- Holds a wire feeder of 4.5 kg on a welding robot's elbow. In hard moves count on five times its weight, 220 N.
- Datum: the middle of the elbow pad's four M8 threads, on the pad's surface. They are 46 apart along the arm and 30 across. The pad ends 36 behind the datum.
- Feeder: two M8 screws, 114 and 64 behind the datum and 26 up. Its insulating sheet ends in an upright plane 42 to the right, and the support stands outside that plane.
- The feeder is at welding potential and the arm is earthed. Each M8 passes through an insulating bush, 10.6 outside.
- The insulating sheet also runs under the feeder, 12 above the pad, and over the support's top edge, 40 above the pad.
- Spatter, dust, constant shaking.
- Quantity: 2,000 a year.

The feeder's screws lie behind the pad, so this is a short cantilever with a side face. A single bend in 5 mm S235 makes it: a foot 73 wide on the pad and an upright 38 high, both 166 long. The upright stiffens the foot where it overhangs.

I check the foot alone, at its rear pair of 9 mm holes, with the whole load at the rear feeder screw: 220 × 91 / (55 × 5² / 6) = 87 MPa. That is well below yield, even without the upright's help.

Two holes of 11 take the insulating bushes. They start 10 mm above the bend, so bending doesn't pull them oval. The upright ends 2 below the sheet over it. The foot leaves 7 under the lower sheet, enough for low M8 heads.

Laser cutting and one bend need no special tool at this volume. Zinc plating follows, since spatter and dust would soon rust bare steel.

CAD program (CadQuery, mm):

```python
"""Feeder bracket: x points to the left, y to the rear, z up from the pad. The brief's datum lies at (20, -45, 0).

FEEDER_PAD_TOP, FEEDER_BRACKET_X and the screws' places are in the elbow's own frame: x forward, y to the left, z up.
"""

import cadquery as cq


def grid(across, high, centre=(0, 0)):
    return [(centre[0] + i * across / 2, centre[1] + j * high / 2) for i, j in ((-1, -1), (1, -1), (1, 1), (-1, 1))]


CLEAR = {3: 3.4, 4: 4.5, 5: 5.5, 6: 6.6, 8: 9, 10: 11, 12: 13.5, 16: 18}
FEEDER_PAD_TOP = 112
FEEDER_PAD_SCREWS = grid(46, 30, (-8, 20))
FEEDER_SIDE, INSULATOR_THICKNESS = -20, 2
FEEDER_BRACKET_X = -53
FEEDER_BRACKET_LENGTH = 166
FEEDER_BUSH_HOLE = 11
THICKNESS, BEND_RADIUS = 5, 5
BRACKET_FACE = FEEDER_SIDE - INSULATOR_THICKNESS - THICKNESS
FEEDER_SCREWS = [(-122, 138), (-72, 138)]

inner_face = BRACKET_FACE + THICKNESS

# The bent sheet
bracket = (
    cq.Workplane("XZ")
    .polyline([
        (BRACKET_FACE, 0),
        (46, 0),
        (46, THICKNESS),
        (inner_face, THICKNESS),
        (inner_face, 38),
        (BRACKET_FACE, 38),
    ])
    .close()
    .extrude(FEEDER_BRACKET_LENGTH / 2, both=True)
    .edges(cq.selectors.NearestToPointSelector((inner_face, 0, THICKNESS)))
    .fillet(BEND_RADIUS)
    .edges(cq.selectors.NearestToPointSelector((BRACKET_FACE, 0, 0)))
    .fillet(BEND_RADIUS + THICKNESS)
)

# Screw holes in the pad
pad_holes = (
    cq.Workplane("XY", origin=(0, 0, -1))
    .pushPoints([(y, FEEDER_BRACKET_X - x) for x, y in FEEDER_PAD_SCREWS])
    .circle(CLEAR[8] / 2)
    .extrude(7)
)

# Bush holes in the upright
bush_holes = (
    cq.Workplane("YZ", origin=(-30, 0, 0))
    .pushPoints([(FEEDER_BRACKET_X - x, z - FEEDER_PAD_TOP) for x, z in FEEDER_SCREWS])
    .circle(FEEDER_BUSH_HOLE / 2)
    .extrude(15)
)

result = bracket.cut(pad_holes).cut(bush_holes)
```
